- Body of a large robot joint: it holds gear, motor and electronics, and carries the next arm piece on a side port at right angles.
- Datum: where joint axis and port axis cross; "up" is toward the cover.
- Gear 110 mm across, 23 mm down, with the 0.5 mm sheet of a grease shield between it and its seat; twelve M4 on a 102 mm circle
- Lower end 63 mm down: a 112 mm bore takes the 1.5 mm pilot of a wear ring, then a shaft seal 7 mm wide
- Stator 76 mm across, from 16.5 mm down to 3.5 mm up
- Bearing plate at 10 mm up, centred by a 1.5 mm pilot in a 74 mm bore; three M3 on an 84 mm circle, at 30°, 150° and 270° from the port
- Cover on a plane tilted 14°, 46 mm up at the axis and highest over the port; four M3 posts on a 103 mm circle, at 45° to the port, end 57 mm up; they are 12 mm long on the port's side and 25 mm opposite
- Port face 68.5 mm out: V-clamp flange 93 mm across with eighteen tooth hollows; the one nearest the cover is 3 mm wider and has a slot, 4 mm wide and 4.8 mm deep, for the lug on the neighbour's key tooth. Wires pass through it.
- Neighbouring skins are 116 mm across.
- 125 N m steady, 150 N m peak, 215 N m when the brake slips
- Splashes and dust; 18,000 a year

The port needs a wide room for wires behind a narrow flange. The room is 107 mm across and the throat 79 mm, so a solid core would be trapped. At 18,000 a year that points to gravity die casting in A356 round a sand core, with seats, port flange and threads machined.

Walls are 4 mm, thinning to 3 mm round the gear and 2 mm round the seal because the skin must stay at 116 mm. A 13.5 mm bulkhead between gear and cover room takes the M4 threads, 9 mm deep. A sleeve round the stator, with three ribs, carries the bearing plate's screws.

The port's flange carries the joint's full torque, so an 8 mm web stands behind it and both corners of its neck have 1 mm radii. An 8 mm blend joins port and barrel. One boring from the lower end makes the seats of seal, gear and stator, which keeps them in line.

CAD program (build123d, mm):

```python
"""Large housing. A sleeve at the port, plug and wrist screws belong to small housings, which this program doesn't make."""

import math
from types import SimpleNamespace
from build123d import *

B6705 = (25, 32, 4)
B6805 = (25, 37, 7)
B6806 = (30, 42, 7)
LARGE = SimpleNamespace(
    name="Large", r=58, wall=4, end=-63, port=68.5, port_floor=-25, rim=46, slope=14,
    cap_top=70, cap_r=57.5, cap_edge=8, cap_wall=2.2, bead_r=60.8,
    cap_circle=51.5, cap_post=57, cap_seat=64, cap_posts={45: 12, 135: 25, 225: 25, 315: 12}, cap_ribs={},
    # size 25 strain wave gear
    gear_r=55, gear_circle=51, gear_screws=12, screw=4, hat=3, gear_face=-46, flex_r=31.5,
    spline_r=42.5, spline_face=-56, output_circle=37, output_seat=-62.5, seal=(90, 112, 7), inner_seal=(35, 42, 4),
    # motor and shafts
    stator_r=38, stator_bore=27.5, stack=(-16.5, 3.5), winding=4.5, rotor_bore=20, motor_top=10, deck=14,
    front=B6805, rear=B6806, tail=B6705, shaft_bore=10.75, tube_r=10, tube_bore=8, tube_seat=12, tube_press=0.025, tube_boss=14, nose=-74,
    # brake, encoders and board
    shim=(25, 35), wave=0.45, preload=(31, 36.6, 0.3), lock_grip=4, star_arm=(7, 2.5), star_blend=5,
    pin_at=30, pin_head=10, bush=(5, 8, 8), spring_d=9.2, spring_wire=0.4, code_ring=(28.5, 44.5),
    post_circle=42, dowel_circle=33, board_r=46.5, board_notch=(37, 20), grommet=(14, 10), tie=30,
)
BLEND = 8  # between barrel and side port
PORT_STEP = 0.6  # the side port is so much slimmer than the barrel
GEAR_SEAT = -23
SHIELD = 0.5
BULKHEAD = -9  # top of the wall that carries the gear
STATOR_LEDGE = 1
PILOT = 1.5  # depth of the bearing plate's and the wear ring's pilots
GEAR_THREAD = 9
POST_THREAD = 7
SPOT_FACE = 8
END_CHAMFER = 0.5  # round the output end of the small housings
POST_ANGLES = (30, 150, 270)
GLUE = 0.02
FOREARM_CLAMP_R = 47
CLAMP_SHOULDER = 6
FLANGE_IN, NECK_IN, BORE_IN = 11.5, 14.5, 18.5  # below the outside radius
FLANGE_FACE, FLANGE_RIM = 0.2, 2.4  # both faces stand back, so that only the teeth's flanks bear
PORT_WEB, NECK_ROOT = 8, 1  # the large housing's web behind its flange, and the radius in the root of its neck
FLANK = math.tan(math.radians(30))
TOOTH_APEX = 1.9
KEY_TOOTH = 3
KEY_SLOT = (4, 4.8)
TEETH = {LARGE.r: 18, FOREARM_CLAMP_R: 14}
BAND_SEAT = 1
SLEEVE, PLUG_R, PLUG_LENGTH = 7, 34.5, 8
WRIST_SCREWS, WRIST_SCREW_AT, KEY_SCREW = 8, 3.7, 7.5  # the first screw stands out of step, so that a plug fits one way only
WRIST_SCREW_ANGLES = [(k + 0.5) * 360 / WRIST_SCREWS + KEY_SCREW * (k == 0) for k in range(WRIST_SCREWS)]
SUNK_HEAD_R, BUTTON_SEAT_R = 37.3, 35.7
PITCH = {3: 0.5, 4: 0.7, 5: 0.8, 6: 1}
UP = (Align.CENTER, Align.CENTER, Align.MIN)
DOWN = (Align.CENTER, Align.CENTER, Align.MAX)


def polar(r, angle, z=0):
    return Vector(r * math.cos(math.radians(angle)), r * math.sin(math.radians(angle)), z)


def rd(r, z, radius):
    """A rounded corner of a section."""
    return r, z, fillet, radius


def half_section(corners, plane=Plane.XZ):
    """The sketch of a turned piece, from its corners (radius, place along the axis)."""
    with BuildSketch(plane) as sketch:
        with BuildLine():
            Polyline([c[:2] for c in corners], close=True)
        make_face()
        for r, z, finish, size in (c for c in corners if len(c) > 2):
            finish(sketch.vertices().sort_by_distance((r, z, 0))[0], size)
    return sketch.sketch


def tapped_holes(d, depth):
    """Blind threads at the current locations, drilled 2 deeper."""
    Cylinder(d / 2, depth, align=DOWN, mode=Mode.SUBTRACT)
    Cylinder((d - PITCH[d]) / 2, depth + 2, align=DOWN, mode=Mode.SUBTRACT)


def radial(r, z, angles):
    """Places that look outward from the z axis."""
    return [Rot(0, 0, a) * Pos(r, 0, z) * Rot(0, 90, 0) for a in angles]


def flange_corners(r, at, way, face=FLANGE_FACE):
    """A V-flange from its face to the foot of its neck; the piece lies toward way."""
    root = FLANGE_RIM + (NECK_IN - FLANGE_IN) * FLANK
    corners = [(FLANGE_IN, face), (FLANGE_IN, FLANGE_RIM), (NECK_IN, root), (NECK_IN, CLAMP_SHOULDER)]
    return [(r - depth, at + way * s) for depth, s in corners]


def tooth_ring(r):
    """Radial prisms with 30 degree flanks that point to -z; the wider one, on +x, keys the connection."""
    with BuildPart() as ring:
        for k in range(TEETH[r]):
            flat, half = KEY_TOOTH / 2 * (k == 0), (TOOTH_APEX + FLANGE_FACE) / FLANK
            apex = [(flat, -TOOTH_APEX), (-flat, -TOOTH_APEX)] if flat else [(0, -TOOTH_APEX)]
            with BuildSketch(Plane.YZ.rotated((0, 0, k * 360 / TEETH[r])).offset(r - BORE_IN - 1)):
                Polygon((-half - flat, FLANGE_FACE), *apex[::-1], (half + flat, FLANGE_FACE), align=None)
            extrude(amount=BORE_IN - FLANGE_IN + 2)
    return ring.part


def tooth_hollows(r):
    """What is milled from a flange to take the teeth and the key's lug."""
    with BuildPart() as hollows:
        add(tooth_ring(r))
        with Locations((r - NECK_IN, 0)):
            Box(BORE_IN - FLANGE_IN + 3, *KEY_SLOT, align=DOWN)
    return hollows.part


def sleeve_holes(frame):
    """Countersunk and counterbored holes by turns, in a sleeve that ends at the frame's origin."""
    with Locations([frame * p for p in radial(SUNK_HEAD_R + 0.2, -WRIST_SCREW_AT, WRIST_SCREW_ANGLES[::2])]):
        CounterSinkHole(1.7, 2.95, 4, 90)
    with Locations([frame * p for p in radial(BUTTON_SEAT_R + 2, -WRIST_SCREW_AT, WRIST_SCREW_ANGLES[1::2])]):
        CounterBoreHole(1.7, 3, 2, 4)


def port_plane(port):
    return Plane((port, 0, 0), x_dir=(0, 0, 1), z_dir=(1, 0, 0))


def rim_plane(m, lift=0):
    """The sloping plane between housing and cap."""
    return Plane(Pos(0, 0, m.rim) * Rot(0, -m.slope, 0)).offset(lift)


def posts(m, z=0):
    return [Pos(polar(m.post_circle, a, z)) for a in POST_ANGLES]


def port_sizes(m, port):
    """Where the side port's skin ends, where its room ends, and the radius of its throat."""
    if m is LARGE:
        return port - CLAMP_SHOULDER, port - CLAMP_SHOULDER - PORT_WEB, m.r - BORE_IN
    return port - SLEEVE, port - PLUG_LENGTH - m.wall, PLUG_R - 3


def housing_skin(m, bottom, port_end, lift=0):
    """The T-shaped outside of a joint."""
    with BuildPart() as skin:
        Cylinder(m.r, 4 * m.r, rotation=(0, 0, 180))
        with Locations(port_plane(0).location):
            Cylinder(m.r - PORT_STEP, port_end + 2 * BLEND, align=UP)
        fillet([e for e in skin.edges() if e.geom_type not in (GeomType.LINE, GeomType.CIRCLE)], BLEND)
        split(bisect_by=Plane.XY.offset(bottom))
        split(bisect_by=port_plane(port_end), keep=Keep.BOTTOM)
        split(bisect_by=rim_plane(m, lift), keep=Keep.BOTTOM)
    return skin.part


def housing_room(m, port, stock=0):
    """The cored room behind the gear, round the motor's sleeve, its ribs and the cap's bosses"""
    _, room_end, throat = port_sizes(m, port)
    with BuildPart() as room:
        with Locations(port_plane(0).location):
            Cylinder(m.r - PORT_STEP - m.wall, room_end, align=UP)
        split(bisect_by=Plane.XY.offset(m.port_floor))
        with Locations(port_plane(0).location):
            Cylinder(throat, max(room_end, m.r + 0.5), align=UP)  # cored to size beside the barrel, where no boring bar reaches
            Cylinder(throat - stock, port + 5, align=UP)
        with Locations((0, 0, BULKHEAD)):
            Cylinder(m.r, m.r, align=DOWN, rotation=(0, 0, 180), mode=Mode.SUBTRACT)
            Cylinder(m.r - m.wall, m.cap_top - BULKHEAD, align=UP, rotation=(0, 0, 180))
        with BuildSketch(Plane.XY.offset(BULKHEAD)):
            Circle(m.stator_r + m.wall)
            with PolarLocations(m.post_circle + 10, len(POST_ANGLES), POST_ANGLES[0]):
                SlotCenterToCenter(20, 8)
            Circle(m.r - 1, mode=Mode.INTERSECT)
        extrude(amount=m.motor_top - 1 - BULKHEAD, mode=Mode.SUBTRACT)
        with BuildSketch(Plane.XY.offset(m.motor_top - 1)):
            Circle(m.stator_r + 2.5)
            with PolarLocations(m.post_circle - 3, len(POST_ANGLES), POST_ANGLES[0]):
                SlotCenterToCenter(6, 7)
        extrude(amount=1 + stock, mode=Mode.SUBTRACT)
        for angle, length in m.cap_posts.items():
            top = m.cap_post - length + 1
            with BuildSketch(Plane.XY.offset(top)):
                with PolarLocations(m.cap_circle + 3, 1, angle):
                    SlotCenterToCenter(6, SPOT_FACE - 1)
            over_port = polar(1, angle).X > 0
            extrude(amount=-13 if over_port else BULKHEAD - top, mode=Mode.SUBTRACT)
    return room.part


def housing_bore(m):
    """The seats of seal, gear, stator and bearing plate, each with its shoulder."""
    seal, shoulder, floor = m.seal[1] / 2, m.end + PILOT + m.seal[2], GEAR_SEAT + SHIELD
    stator, ledge = m.stator_r + GLUE, m.stator_r - STATOR_LEDGE
    return [(seal + 0.5, m.end), (seal, m.end + 0.5), (seal, shoulder), (m.gear_r + 0.3, shoulder), (m.gear_r, shoulder + 0.3), (m.gear_r, floor),
            (stator + 0.5, floor), (stator, floor + 0.5), (stator, m.stack[1]), (ledge, m.stack[1]), (ledge, m.motor_top)]


m = LARGE
port = LARGE.port

skin_end, room_end, _ = port_sizes(m, port)
with BuildPart() as housing:
    add(housing_skin(m, m.end, skin_end))
    if m is LARGE:
        face, (rim, edge), *root = flange_corners(m.r, port, -1)
        revolve(half_section([(0, port - FLANGE_FACE), face, (rim, edge), *(rd(*corner, NECK_ROOT) for corner in root),
                              (rim, skin_end), (rim, room_end), (0, room_end)], Plane.ZX), Axis.X)
    else:
        revolve(half_section([(0, port), (m.r - BAND_SEAT, port), (m.r - BAND_SEAT, skin_end), (0, skin_end)], Plane.ZX), Axis.X)
    add(housing_room(m, port), mode=Mode.SUBTRACT)
    revolve(half_section([(0, m.end), *housing_bore(m), (0, m.motor_top)]), Axis.Z, mode=Mode.SUBTRACT)
    with Locations([Pos(polar(m.gear_circle, k * 360 / m.gear_screws, GEAR_SEAT + SHIELD)) * Rot(180, 0, 0) for k in range(m.gear_screws)]):
        tapped_holes(m.screw, GEAR_THREAD)
    with Locations(posts(m, m.motor_top)):
        tapped_holes(3, POST_THREAD)
    with Locations([polar(m.cap_circle, a, m.cap_post - length) for a, length in m.cap_posts.items()]):
        Cylinder(SPOT_FACE / 2, 30, align=UP, mode=Mode.SUBTRACT)
        tapped_holes(3, POST_THREAD)
    # Side port
    if m is LARGE:
        add(port_plane(port) * tooth_hollows(m.r), mode=Mode.SUBTRACT)
    else:
        revolve(half_section([(0, port), (PLUG_R + 0.4, port), (PLUG_R, port - 0.4), (PLUG_R, port - PLUG_LENGTH),
                              (0, port - PLUG_LENGTH)], Plane.ZX), Axis.X, mode=Mode.SUBTRACT)
        sleeve_holes(port_plane(port).location)
        chamfer(housing.edges().group_by(Axis.Z)[0].sort_by(SortBy.LENGTH)[-1], END_CHAMFER)

result = housing.part
```
